A saw-like blade, 3 x 0.6 mm, is pulled tight between two holders. Its toothed edge is bevelled from both sides, right to the blade's ends. That leaves a flat 2 mm wide, which reaches 1.5 mm from the blade's middle toward the back and 0.5 mm toward the teeth. On each holder, a small jaw clamps the blade's end. Please design the jaw.

Datum: the holder's axis, with the blade centred on it. The holder has a flat tongue, 21 mm long, 0.1 mm above the axis. A groove in it locates the blade, whose upper face stands at 0.3 mm. Two M4 threads in the tongue lie 4.2 mm each side of the axis, 9 mm from its tip. We use button-head screws, with heads 2.2 mm high.

Jaw and screws must stay within a section 17 mm wide and 6 mm above the axis, because the holder slides into a close bush.

In the worst fault the blade pulls with 1,310 N. It is shaken at 50 Hz, and users change blades often. 480 a year.

Height is scarce. From the blade's face at 0.3 mm, a 3 mm jaw and a 2.2 mm screw head end at 5.5 mm, half a millimetre inside the limit. In plan it is 16 by 16 mm with 1 mm corners, within the 17 mm width and the tongue's length.

The jaw rests on the blade only and stands 0.2 mm off the tongue, so the full screw force reaches the blade. Two M4 screws at about 4 kN each, with a friction of 0.15 on two faces, hold 2,400 N against 1,310.

That makes the jaw a tiny bridge. On the toothed side the blade's flat ends 0.5 mm from the axis, so the screw there pulls 3.7 mm outside it: 4,000 x 3.7 / (16 x 3² / 6) = 617 MPa. Mild steel would bend, so it is 42CrMo4, quenched and tempered, which yields at about 900 MPa.

It is a laser-cut plate with two 4.5 mm holes, the same either way up, which suits frequent blade changes.

CAD program (CadQuery, mm):

```python
"""Blade jaw.

The origin is midway between the screws, on the underside, which lies on the blade 0.3 above the holder's axis. x runs along the blade.
"""

import cadquery as cq

CLEAR = {3: 3.4, 4: 4.5, 5: 5.5, 6: 6.6, 8: 9, 10: 11, 12: 13.5, 14: 15.5, 16: 17.5}
JAW_L, JAW_W, JAW_T, JAW_SCREWS = 16, 16, 3, [(0, -4.2), (0, 4.2)]

result = (
    cq.Workplane("XY")
    .box(JAW_L, JAW_W, JAW_T, centered=(True, True, False))
    .edges("|Z")
    .fillet(1)
    .faces(">Z")
    .workplane(origin=(0, 0, JAW_T))
    .pushPoints(JAW_SCREWS)
    .hole(CLEAR[4])
)
```
